Carries a servo motor's rotor and drives the machine. Heights are from the tip, in mm.

- Output end: diameter 19, length 40, key 6 x 6 x 25 flush with the tip, M6 x 16 centre thread.
- Lip seal, optional: 20 mm land, z 41 to 48.
- Bearings: 20 mm bore at z 51 to 66, held both ways; 17 mm bore at z 193 to 205, held both ways.
- Inertia ring: bore 27, z 72.5 to 92.5, shrunk on from the tip.
- Magnet core: bore 25, z 103 to 181, with a 6 x 6 x 70 key in line with the other. A 4 mm ring of bore 24.97 sits at each end. All go on from the tail.
- Encoder at the tail, z 208.5: taper 9.25 mm, 1:10, drawn in by an M5 screw that reaches 20 mm deep.
- 19.8 Nm peak; 700 N radial at z 20; 275 N axial either way; 3,500 rpm.
- 5,000 a year.

Parts go on from both ends, so the shaft is thickest in between: a 31 mm collar at z 92.5 to 99 stops the inertia ring on one side and the core's first end ring on the other. From there the steps fall to 27, 20 and 19 mm toward the tip, and to 25, 22 and 17 mm toward the tail.

The weakest place is the 19 mm retaining-ring groove ahead of the front bearing. Bending is 700 N x 31 mm = 21.7 Nm, or 32 MPa; peak torque adds 15 MPa of shear. Combined that is 41 MPa before the notch effect, so plain C45 is strong enough. Untreated it is too soft to run under the optional lip seal, though, and would wear: at 3,500 rpm the land runs at 3.7 m/s, which takes at least 45 HRC. So the land at z 41 to 48 is induction-hardened to at least that before it is ground, on every shaft, as any motor may be given the seal.

It is turned from bar, both keyways are milled facing the same way, and the seats are ground between centres. A bare M6 thread would give the grinder's centre only an edge to run on, so the tip's thread has a 60° countersink, 9.6 mm across. It takes the first 3 mm of the thread's 16 and stays 1.2 mm clear of the keyway's floor. The encoder's 1:10 taper is no seat for a 60° centre either, so the tail is ground on a 60° centre 8 mm across, which the taper removes when it is bored last, true to the ground seats. The core and inertia-ring seats are 0.04 mm over size for a press fit, the bearing seats 0.01 mm. A second groove at z 205 holds the rear bearing. The tail's thread is 22 mm deep, of which the taper takes the first 10.

The part in CadQuery (millimetres):

```python
"""Shaft. Both keyways face +x. Origin: the tip. The lip seal's land, z 41 to 48, is induction-hardened to at least 45 HRC."""

from math import radians, tan
import cadquery as cq

END_D, END_L = 19, 40
KEY_W, KEY_L, KEYWAY_DEPTH, KEY_GRIP = 6, 25, 3.5, 0.03  # DIN 6885 key in a P9 keyway, flush with the tip
END_TAP, END_TAP_L, END_CENTRE_D = 6, 16, 9.6  # centre thread, and the mouth of its 60° countersink
THREAD_PITCH = {2.5: 0.45, 3: 0.5, 4: 0.7, 5: 0.8, 6: 1}
LEAD_IN = 0.5
FRONT_BEARING = (20, 52, 15)
FRONT_BEARING_AT = 11
REAR_BEARING = (17, 40, 12)
REAR_BEARING_AT = 153
SHEET_T, STACKS, STACK_SHEETS, CORE_AT = 0.5, 3, 52, 63
SEAT_D = 25
PRESS = 0.04
ROTOR_KEY_L = 70
BALANCE_T = 4
INERTIA_L = 20
INERTIA_SEAT = 27
INERTIA_AT = 32.5
COLLAR_D, REAR_SHOULDER_D, TAIL_L, BEARING_FIT = 31, 22, 3.5, 0.01  # bearing seats k5
FRONT_CLIP, REAR_CLIP = (19, 1.2, 1.3), (16.2, 1, 1.1)  # DIN 471: groove, ring thickness, groove width
TAPER_D = 9.25
TAPER_L = 10
TAPER = 0.1
CENTRE_TAP_L = 22
FACE_Z = END_L
SHEETS = STACKS * STACK_SHEETS
CORE_L = SHEETS * SHEET_T
CORE_Z = FACE_Z + CORE_AT
CORE_MID = CORE_Z + CORE_L / 2
CORE_TOP = CORE_Z + CORE_L
FRONT_BEARING_Z = FACE_Z + FRONT_BEARING_AT
REAR_BEARING_Z = FACE_Z + REAR_BEARING_AT
WAVE_Z = REAR_BEARING_Z + REAR_BEARING[2]
INERTIA_Z = FACE_Z + INERTIA_AT
SHAFT_L = WAVE_Z + TAIL_L
CLAMP_AT = FRONT_BEARING_AT + FRONT_BEARING[2]


def lean(height, angle):
    return height * tan(radians(angle))


def section(corners):
    """A half section (radius, z), to be revolved about z."""
    return cq.Workplane("XZ").polyline(corners).close()


def core_depth(d, depth):
    return depth + 3 * THREAD_PITCH[d]


def tapped(d, depth):
    """A blind thread and the core hole under it; it hangs from z = 0."""
    core, floor = (d - THREAD_PITCH[d]) / 2, core_depth(d, depth)
    return section([(0, 0), (d / 2, 0), (d / 2, -depth), (core, -depth), (core, -floor), (0, -floor - lean(core, 20))]).revolve()


SHAFT_STEPS = [(END_D, END_L), (FRONT_BEARING[0] + BEARING_FIT, FACE_Z + CLAMP_AT), (INERTIA_SEAT + PRESS, INERTIA_Z + INERTIA_L), (COLLAR_D, CORE_Z - BALANCE_T),
               (SEAT_D + PRESS, CORE_TOP + BALANCE_T + 1), (REAR_SHOULDER_D, REAR_BEARING_Z), (REAR_BEARING[0] + BEARING_FIT, SHAFT_L)]
SHAFT_GROOVES = [(FRONT_CLIP[0], FRONT_BEARING_Z - FRONT_CLIP[2], FRONT_BEARING_Z), (REAR_CLIP[0], WAVE_Z, WAVE_Z + REAR_CLIP[2])]  # diameter, from, to
EDGE = 0.3


def shaft_profile():
    """(radius, z) from the tip to the tail, with each outer edge broken."""
    points = [(END_D / 2 - 2 * LEAD_IN, 0), (END_D / 2, 2 * LEAD_IN)]
    for (d, z), (following, _) in zip(SHAFT_STEPS, SHAFT_STEPS[1:]):
        r, then = d / 2, following / 2
        if then < r:
            points += [(r, z - EDGE), (r - EDGE, z), (then, z)]
        elif then - r > 1:
            points += [(r, z), (then - EDGE, z), (then, z + EDGE)]
        else:
            points += [(r, z), (then, z + 2 * LEAD_IN)]
    return [*points, (then, SHAFT_L - LEAD_IN), (then - LEAD_IN, SHAFT_L)]


shaft = section([(0, 0), *shaft_profile(), (0, SHAFT_L)]).revolve()
for d, start, end in SHAFT_GROOVES:
    shaft = shaft.cut(section([(d / 2, start), (COLLAR_D, start), (COLLAR_D, end), (d / 2, end)]).revolve())

end_keyway = (
    cq.Workplane("YZ", origin=(END_D / 2 - KEYWAY_DEPTH, 0, 0))
    .slot2D(2 * KEY_L, KEY_W - KEY_GRIP, 90)
    .extrude(KEY_W)
)
rotor_keyway = (
    cq.Workplane("YZ", origin=(SEAT_D / 2 - KEYWAY_DEPTH, 0, CORE_MID))
    .slot2D(ROTOR_KEY_L, KEY_W - KEY_GRIP, 90)
    .extrude(KEY_W)
)
shaft = shaft.cut(end_keyway).cut(rotor_keyway)

shaft = shaft.cut(tapped(END_TAP, END_TAP_L).rotate((0, 0, 0), (1, 0, 0), 180))
# The 60° centre on which the seats are ground; its point lies within the thread
shaft = shaft.cut(section([(0, 0), (END_CENTRE_D / 2, 0), (0, lean(END_CENTRE_D / 2, 60))]).revolve())

# the encoder's taper and thread
centre_thread = tapped(5, CENTRE_TAP_L).translate((0, 0, SHAFT_L))
encoder_taper = section([
    (0, SHAFT_L - TAPER_L),
    ((TAPER_D - TAPER * TAPER_L) / 2, SHAFT_L - TAPER_L),
    (TAPER_D / 2, SHAFT_L),
    (0, SHAFT_L),
]).revolve()
shaft = shaft.cut(centre_thread).cut(encoder_taper)

result = shaft
```
